We need the main shell of a 24 kg switch-and-fuse box that hangs under an overhead busway, indoors. Measure x from the centre plane, y from the line-end face, depth from the top.

- Ends: 2.5 mm plates, outer faces 430 apart, screwed at (x, depth) ±154, 9; ±184, 40; ±184, 141. The line end also has ±63, 9.
- Underside: open to a door, 178.5 down. Width 384.
- Top: a deck on M5 screws at (x, y) ±80, 24; ±80, 54; ±90, 197. The switch hangs on M6 at x ±159, y 62 and 190 both sides, 326 left, 350 right.
- Through the top: a contact block, x ±67.5, y 25 to 153, lowered in from above; an interlock arm, x 60 to 82.5, y 91 to 180, with a runner, x 60 to 71, that reaches forward to y 58.
- Sides: 34 mm hubs turn at y 120, depth 72, loaded to 450 N. Conduit hole 63.3 on the left at y 384, depth 83. Hand access on the right to a terminal, the neutral lug, at y 290, depth 33, shut by a 136 x 158 mm cover on 4.8 mm tapping screws at (y, depth) 237, 8; 323, 8; 237, 152; 323, 152. Also on the right, a stop bracket on 4 mm rivets at y 131 and 183, depth 163, and 3 mm accessory holes at (y, depth) 170, 50; 175, 72; 207, 84.
- Earth: it comes from the busway through the deck and the shell to a lug under the top, on an M6 screw at x 162, y 406, with a 4 mm flush stud at x 145 against turning. The shell also earths both end plates and, by a lead from the load-end plate, the door.

1,500 a year.

Top and both sides are one 1.5 mm S355 sheet, laser-cut, folded to a U and powder coated. At 1,500 a year a press tool this large would not pay, and a single folded blank needs no welded seams.

At each end the three walls turn in as 16 mm flanges, 425 mm over their faces, so that the 2.5 mm end plates land at 430. Tapping screws bite in 3.8 mm holes there. Slits of 0.8 mm at 45° separate the flanges at the corners.

The top opening is 144 x 180 mm, which lets the 135 mm contact block down, and widens to 172 between y 86 and 185 for the interlock arm. The hubs run in 34.35 mm holes: 450 N on 34 x 1.5 mm is 9 MPa, low enough for a slow greased pivot. A 120 mm square window on the right gives access to the terminal. Deck nuts and switch studs are pressed into plain round holes.

Powder coat insulates, and a shell coated all over would have no sure bond at the seats that carry the earth. Eleven masks therefore go on before coating: a 32 x 28 mm patch under the top at x 153.5, y 406 for the 28 x 24 mm earth lug, a 15 mm disc round each of the six deck screw holes on the upper face, and at both ends a 12 mm disc round the flange's screw holes at ±154, 9 on its outer face. Contact grease keeps the bare steel from rusting.

The bond also needs bare steel opposite. The deck's designer is asked for 17 mm bare discs round the same six holes on its underside, and the end plates' designer for 14 mm discs round the holes at ±154, 9 on their inner faces. They are 2 mm wider than the shell's, to allow for masks set askew.

CAD program (CadQuery, mm):

```python
"""Body. x and y are as in the brief; z points up and the top is at z = 205, so depth is 205 - z."""

import cadquery as cq

SKIN = 1.5
WALL = 2.5
RUN = 0.35
PILOT = 3.8
CLINCH5 = 6.4
CLEAR6 = 6.6
HALF, LENGTH, TOP, DOOR_Z, FLANGE = 192, 430, 205, 25, 16
RIM = DOOR_Z + SKIN
CEILING = TOP - SKIN
WALL_SCREWS = [(s * x, z) for s in (-1, 1) for x, z in ((154, 196), (184, 165), (184, 64))]
SIDE_Y = 280
SIDE_Z = 125
SIDE_LONG = 136
SIDE_HIGH = 130
SIDE_SCREWS = [(SIDE_Y + y, SIDE_Z + z) for y in (-43, 43) for z in (-72, 72)]
ACCESSORY_HOLES = [(170, 155), (175, 133), (207, 121)]
CONDUIT, CONDUIT_D = (384, 122), 63.3  # in the left side, for trade size 2 conduit or an M63 gland
EARTH_LUG = (153.5, 406)
GUARD_SCREWS, DECK_SCREWS = [(x, y) for x in (-80, 80) for y in (24, 54)], [(-90, 197), (90, 197)]
COVER_SCREWS = [(-63, 196), (63, 196)]
STOP_STUD = 4
AXIS_Z = 133
BAIL = (120, AXIS_Z)
HUB_D = 34
STOP_RIVETS = [(131, 42), (183, 42)]
LUG_HOLES = (-8.5, 8.5)
STUD_X = 159
STUD_YS = {-1: (62, 190, 326), 1: (62, 190, 350)}  # left and right
EARTH_PIN, EARTH_SCREW = [(EARTH_LUG[0] + u, EARTH_LUG[1]) for u in LUG_HOLES]
RAIL_STUDS = [(s * STUD_X, y) for s in (-1, 1) for y in STUD_YS[s]]


def fold(plane, wide, long, high):
    """Extrudes a bent section with its outer corner at the plane's origin and its legs along x and y.
    The bend has an inner radius of one thickness."""
    r = 2 * SKIN
    return (
        cq.Workplane(plane)
        .moveTo(long, 0)
        .lineTo(r, 0)
        .tangentArcPoint((0, r), relative=False)
        .lineTo(0, high)
        .lineTo(SKIN, high)
        .lineTo(SKIN, r)
        .tangentArcPoint((r, SKIN), relative=False)
        .lineTo(long, SKIN)
        .close()
        .extrude(wide)
    )


def holes(plane, size, *points, reach=6):
    """Cutters for the sheet that lies within reach of the plane."""
    return cq.Workplane(plane).pushPoints(points).circle(size / 2).extrude(reach, both=True)


front = cq.Plane.named("XZ", (0, WALL, 0))
top = cq.Plane.named("XY", (0, 0, TOP))
left = cq.Plane.named("YZ", (-HALF, 0, 0))
right = cq.Plane.named("YZ", (HALF, 0, 0))

edge = WALL + 2 * SKIN
skin = fold(cq.Plane((HALF, LENGTH / 2, TOP), (-1, 0, 0), (0, -1, 0)), LENGTH / 2 - edge, HALF, TOP - RIM)
top_flange = fold(cq.Plane((HALF - 4, WALL, TOP), (0, 1, 0), (-1, 0, 0)), HALF - 4, 10 - WALL, FLANGE)
side_flange = fold(cq.Plane((HALF, WALL, RIM), (0, 1, 0), (0, 0, 1)), TOP - 4 - RIM, 10 - WALL, FLANGE)

# mitre between the flanges
mitre = (
    cq.Workplane("XZ", origin=(HALF - 10, 0, TOP - 10))
    .transformed(rotate=(0, 0, 45))
    .box(20, 0.8, 2 * (WALL + SKIN))
)

window = (
    cq.Workplane("XY", origin=(0, 110, CEILING))
    .box(144, 180, SKIN, centered=(True, True, False))
    .union(cq.Workplane("XY", origin=(0, 135.5, CEILING)).box(172, 99, SKIN, centered=(True, True, False)))
    .edges("|Z")
    .fillet(4)
)

# way to the neutral lug
lug_way = (
    cq.Workplane("YZ", origin=(HALF, SIDE_Y, SIDE_Z))
    .box(SIDE_LONG - 16, SIDE_HIGH - 10, 12)
    .edges("|X")
    .fillet(6)
)

# Powder coated, but masked where it carries the earth: 32 x 28 under the top at EARTH_LUG, 15 round each deck screw hole
# on the upper face, and 12 round the flanges' holes at x = +-154, z = 196 on their outer faces
body = (
    skin.union(top_flange)
    .union(side_flange)
    .cut(mitre)
    .cut(holes(front, PILOT, *WALL_SCREWS, *COVER_SCREWS))
    .mirror("XZ", (0, LENGTH / 2, 0), union=True)
    .cut(holes(right, HUB_D + RUN, BAIL))
    .mirror("YZ", union=True)
    .cut(window)
    .cut(holes(top, CLINCH5, *GUARD_SCREWS, *DECK_SCREWS))
    .cut(holes(top, 6, *RAIL_STUDS))
    .cut(holes(left, CONDUIT_D, CONDUIT))
    .cut(holes(top, CLEAR6, EARTH_SCREW))
    .cut(holes(top, STOP_STUD, EARTH_PIN))  # flush stud
    .cut(lug_way)
    .cut(holes(right, PILOT, *SIDE_SCREWS))
    .cut(holes(right, 4.2, *STOP_RIVETS))
    .cut(holes(right, 3, *ACCESSORY_HOLES))
)

result = body
```
